- Frame of a balance's drying chamber. It holds a steel tray and carries the hinged heater lid.
- Datum: weighing axis, on the deck that it stands on.
- Deck: four screw holes at (±68, ±64); round the post a collar, 16 mm outside, 12 mm in the bore and 6 high, on which the frame's own collar stands.
- Tray: 161 wide, y = −74 to 77, 27 deep, with a 17 mm hole on the axis; hangs by flanges at height 49.
- Hinge axis: y = 117, height 40. Steel pins of 9.8 mm reach in to x = ±65; the lid's lugs, radius 9.5, fill x = ±76.5 to ±96.5.
- The open lid leans on the rear edge with 0.4 N m.
- A lid switch, 12 × 8 mm, snaps into the top at (0, 98).
- A strap 18 wide leaves at the front, 41 high.
- An 8 mm post moves on the axis, under a 26 mm hub whose underside is 34 high; keep 2 mm clear.
- Fan air from below must leave at the sides, and spilt liquid at the rear.
- Near 150 °C air; flame-retardant.

Heat and the hinge call for a stiff plastic that keeps its shape, so the frame is moulded in flame-retardant PBT with 30% glass, with 2.5 mm walls.

The tub's floor lies 3.4 mm below the tray, an air gap against the heat. Screws sit in wells under the tray, out of sight. Round the post a collar, 12 mm in the bore, rises to 2 mm below the hub, which roofs it against spills.

Air leaves by 32 slots, 2.6 mm wide. They are open at the top as well as the side, so the mould forms them in its straight pull. Only the 10 mm pivot holes need slides. Each bearing is 10 mm long.

The rear edge is rounded about the hinge, and two ribs lead the open lid's push from the rear wall into the tub. Two scuppers at deck level let liquid out behind. The front notch is 21 mm wide for the strap.

The part in CadQuery (millimetres):

```python
"""Surround. The brief's datum lies at (0, 100, 89)."""

import math
import cadquery as cq

WALL, DRAFT = 2.5, 1
CLEAR = 3.4
PAN_Y = 100


def both(*spots):
    return [(side * x, y) for x, y in spots for side in (-1, 1)]


def tan(degrees):
    return math.tan(math.radians(degrees))


DECK_Z = 89
KERB_Z = DECK_Z + 6
SURROUND_HALF, SURROUND_FRONT, SURROUND_REAR, SURROUND_TOP = 108, 1, 225.5, 138
TUB_HALF, TUB_FRONT, TUB_REAR, TUB_Z = 81.5, 22.5, 177.5, 108
NOTCH_HALF, NOTCH_Z = 10.5, 130
VENT_BANKS, VENT_PITCH, VENTS, VENT_W, VENT_Z, VENT_X = (47, 121), 5.8, 8, 2.6, 107.5, 95
SURROUND_SCREWS = both((68, 36), (68, 164))
COLLAR_D, COLLAR_BORE, COLLAR_TOP = 16, 12, 121  # ends 2 under the hub, which roofs it
SCUPPER_X, KEY_X, KEY_DEPTH = 74, 40, 2.3  # the deck's drains, and the ribs that take the tray one way only
HINGE_Y = 217
HINGE_Z = 129
CHEEK_X = 76
LUG_R = 9.5
PIVOT_D = 10
SWITCH_Y = 198
PIVOT_X = 65


def pegs(spots, d, z0, z1, draft=DRAFT):
    """Round bosses or cored holes, d across at z0 and narrowing toward z1."""
    length = abs(z1 - z0)
    peg = cq.Solid.makeCone(d / 2, d / 2 - length * tan(draft), length, dir=cq.Vector(0, 0, z1 - z0))
    return cq.Workplane("XY", origin=(0, 0, z0)).pushPoints(spots).eachpoint(lambda loc: peg.moved(loc), True)


def round_roots(body, levels, r=0.8):
    """Fillet where round features stand free on a wall."""
    return (
        body.edges("%CIRCLE")
        .filter(lambda e: e.IsClosed() and any(abs(e.Center().z - z) < 1e-3 for z in levels))
        .fillet(r)
    )


def plan(x0, x1, y0, y1, front_r, rear_r=None):
    """A rectangle with round corners."""
    return (
        cq.Sketch()
        .push([((x0 + x1) / 2, (y0 + y1) / 2)])
        .rect(x1 - x0, y1 - y0)
        .reset()
        .vertices("<Y")
        .fillet(front_r)
        .reset()
        .vertices(">Y")
        .fillet(front_r if rear_r is None else rear_r)
        .reset()
    )


def prism(sketch, z0, z1, draft=DRAFT):
    """The sketch at z0, narrowing by the draft toward z1."""
    return cq.Workplane("XY", origin=(0, 0, z0)).placeSketch(sketch).extrude(z1 - z0, taper=draft)


def bars(xs, width, y0, y1, z0, z1, draft=DRAFT):
    """Square-cornered prisms centred on each x, narrowing toward z1."""
    return (
        cq.Workplane("XY", origin=(0, 0, z0))
        .pushPoints([(x, (y0 + y1) / 2) for x in xs])
        .rect(width, y1 - y0)
        .extrude(z1 - z0, taper=draft)
    )


def surround_body(inset):
    outline = plan(
        inset - SURROUND_HALF, SURROUND_HALF - inset,
        SURROUND_FRONT + inset, SURROUND_REAR - inset,
        30 - inset, 28 - inset,
    )
    body = prism(outline, DECK_Z, SURROUND_TOP - inset)
    if not inset:
        body = body.faces(">Z").edges().fillet(1.2)

    # the rear edge is round about the hinge
    r = SURROUND_TOP - HINGE_Z - inset + 0.05
    body = body.cut(
        cq.Workplane("YZ", origin=(0, HINGE_Y, HINGE_Z))
        .moveTo(r, 0)
        .lineTo(20, 0)
        .lineTo(20, 20)
        .lineTo(0, 20)
        .lineTo(0, r)
        .threePointArc((r * math.sqrt(0.5), r * math.sqrt(0.5)), (r, 0))
        .close()
        .extrude(120, both=True)
    )

    for side in (-1, 1):  # notches for the lid's lugs
        x0, x1 = sorted((side * (CHEEK_X - inset - 1.1), side * 120))
        notch = plan(x0, x1, HINGE_Y - LUG_R - 1.5 - inset, 240, 1 + inset)
        body = body.cut(prism(notch, SURROUND_TOP + 1, HINGE_Z - LUG_R - 2.8 - inset))

    tub = plan(-TUB_HALF - inset, TUB_HALF + inset, TUB_FRONT - inset, TUB_REAR + inset, 1.5 + inset)
    body = body.cut(prism(tub, SURROUND_TOP + 1, TUB_Z - inset))
    return body.cut(bars([0], 2 * (NOTCH_HALF + inset), -5, TUB_FRONT + 5, SURROUND_TOP + 1, NOTCH_Z - inset))


def surround_slots():
    rows = [bank + k * VENT_PITCH for bank in VENT_BANKS for k in range(VENTS)]
    return (
        cq.Workplane("XY", origin=(0, 0, SURROUND_TOP + 1))
        .pushPoints(both(*[((VENT_X + 112) / 2, y) for y in rows]))
        .rect(112 - VENT_X, VENT_W)
        .extrude(VENT_Z - SURROUND_TOP - 1, taper=0.6)
    )


def scuppers():
    return bars((-SCUPPER_X, SCUPPER_X), 12, SURROUND_REAR - 6, SURROUND_REAR + 3, DECK_Z, DECK_Z + 2.5, 5)


def surround_wells(wall=0):
    return pegs(SURROUND_SCREWS, 7.4 + 2 * wall, TUB_Z - wall / 2, DECK_Z + WALL * (1 - wall / 2))


def pivot_hole(x0, x1):
    return cq.Workplane("YZ", origin=(x0, HINGE_Y, HINGE_Z)).circle(PIVOT_D / 2).extrude(x1 - x0)


# bearings
r = PIVOT_D / 2 + WALL
lean = 10 * tan(0.7)
bearing = (
    cq.Workplane("YZ", origin=(PIVOT_X - 5, HINGE_Y, HINGE_Z))
    .moveTo(-r, 0)
    .threePointArc((0, -r), (r, 0))
    .lineTo(r + 0.3, 9)
    .lineTo(-r - 0.3, 9)
    .close()
    .extrude(CHEEK_X - PIVOT_X + 10)
    .intersect(
        cq.Workplane("XZ", origin=(0, HINGE_Y, HINGE_Z))
        .polyline([
            (PIVOT_X + lean, -10),
            (CHEEK_X - lean, -10),
            (CHEEK_X + lean, 10),
            (PIVOT_X - lean, 10),
        ])
        .close()
        .extrude(20, both=True)
    )
)
inner = (
    bearing.union(bearing.mirror("YZ"))
    # lead the open lid's push on the rear wall into the tub
    .union(bars((-11, 11), 1.9, TUB_REAR, SURROUND_REAR, SURROUND_TOP, TUB_Z - 1, 0.5))
    .intersect(surround_body(WALL / 2))
)

surround = (
    surround_body(0)
    .cut(surround_body(WALL))
    .union(inner)
    .union(surround_wells(2))
    .union(pegs([(0, PAN_Y)], COLLAR_D + 0.3, TUB_Z - 1, COLLAR_TOP))
    .union(pegs([(0, PAN_Y)], COLLAR_D + 0.3, TUB_Z - 1, KERB_Z, 0.5))
)
surround = round_roots(surround, (TUB_Z, TUB_Z - WALL))
surround = (
    surround
    .union(bars((-KEY_X, KEY_X), 2, TUB_FRONT - 1, TUB_FRONT + KEY_DEPTH + 0.5, TUB_Z - 1, NOTCH_Z - 3, 0.7))
    .cut(surround_slots())
    .cut(scuppers())
    .cut(surround_wells())
)
for side in (-1, 1):
    surround = surround.cut(pivot_hole(side * CHEEK_X, side * (PIVOT_X - 1)))
surround = (
    surround
    .cut(pegs([(0, PAN_Y)], COLLAR_BORE + 0.5, KERB_Z, COLLAR_TOP, 0.5))
    .cut(
        cq.Workplane("XY", origin=(0, 0, DECK_Z))
        .pushPoints(SURROUND_SCREWS)
        .circle(CLEAR / 2)
        .extrude(TUB_Z - DECK_Z)
    )
    .cut(cq.Workplane("XY", origin=(0, SWITCH_Y, SURROUND_TOP)).box(12.2, 8.2, 8))
)

result = surround
```
